Please design the grip at the top of a seabed sampler's lifting handle. A submersible's manipulator closes on it with two prongs, each 50 mm wide with a 40 mm gap between them, made for a bar of 17 mm. The pull is 1,000 N straight up, shared by both prongs.

Below the grip's middle stands the handle's post, a 22 mm hexagon of 316 steel. Its flat top carries a spigot of 7.8 mm diameter and 8 mm length, and the grip sits on that top at right angles. A marker's rope is hitched round the post just underneath, and reaches 19 mm from its axis along the grip.

The grip must not turn in the jaws or come off the post. It spends weeks in seawater at up to 4,500 m, and crew also handle it on deck. Ten a year.

Hexagon bar of 17 mm across flats suits the jaws as bought, and its flats keep it from turning in them. It is the post's own steel, 316, so the two can be TIG welded all round.

The prongs span 50 + 40 + 50 = 140 mm. I saw the bar to 170, which leaves 15 mm beyond each prong. The ends are chamfered at 45°, over 0.5 mm at the middle of each flat and 1.8 mm at the corners, so they don't cut hands or rope.

One 8 mm hole, 9 mm deep to its full width, takes the post's spigot. It centres the bar for welding and leaves 1 mm above the spigot's tip, so the bar sits down on the post's flat top.

The hole is also the weakest place. Each prong pulls with 500 N at 45 mm from the middle: 22.5 N m on about 290 mm³ gives 80 MPa, less than half of what 316 yields at.

The model, in OpenSCAD:

```openscad
// Crossbar.

$fn = 96;

POST_PIN = [8, 8];
GRIP_AF = 17;  // 17 mm bar for a manipulator's jaws
GRIP_L = 170;
eps = 0.01;

// Blind hole, upward from the origin, that ends in the drill's point.
module drilled(d, depth) {
    rotate_extrude()
        polygon([
            [0, -eps],
            [d / 2, -eps],
            [d / 2, depth],
            [0, depth + 0.3 * d]
        ]);
}

module crossbar_ends() {
    across = [GRIP_AF - 1, GRIP_AF + 3];
    end = GRIP_L / 2;
    rotate([0, 90, 0])
        rotate_extrude()
            polygon([
                [0, -end],
                [across[0] / 2, -end],
                [across[1] / 2, 2 - end],
                [across[1] / 2, end - 2],
                [across[0] / 2, end],
                [0, end]
            ]);
}

module bar() {
    difference() {
        intersection() {
            rotate([90, 0, 90])
                linear_extrude(GRIP_L + 2 * eps, center = true)
                    circle(r = GRIP_AF / 2 / cos(30), $fn = 6);
            crossbar_ends();
        }
        translate([0, 0, -GRIP_AF / 2])
            drilled(POST_PIN[0], POST_PIN[1] + 1);
    }
}

bar();
```
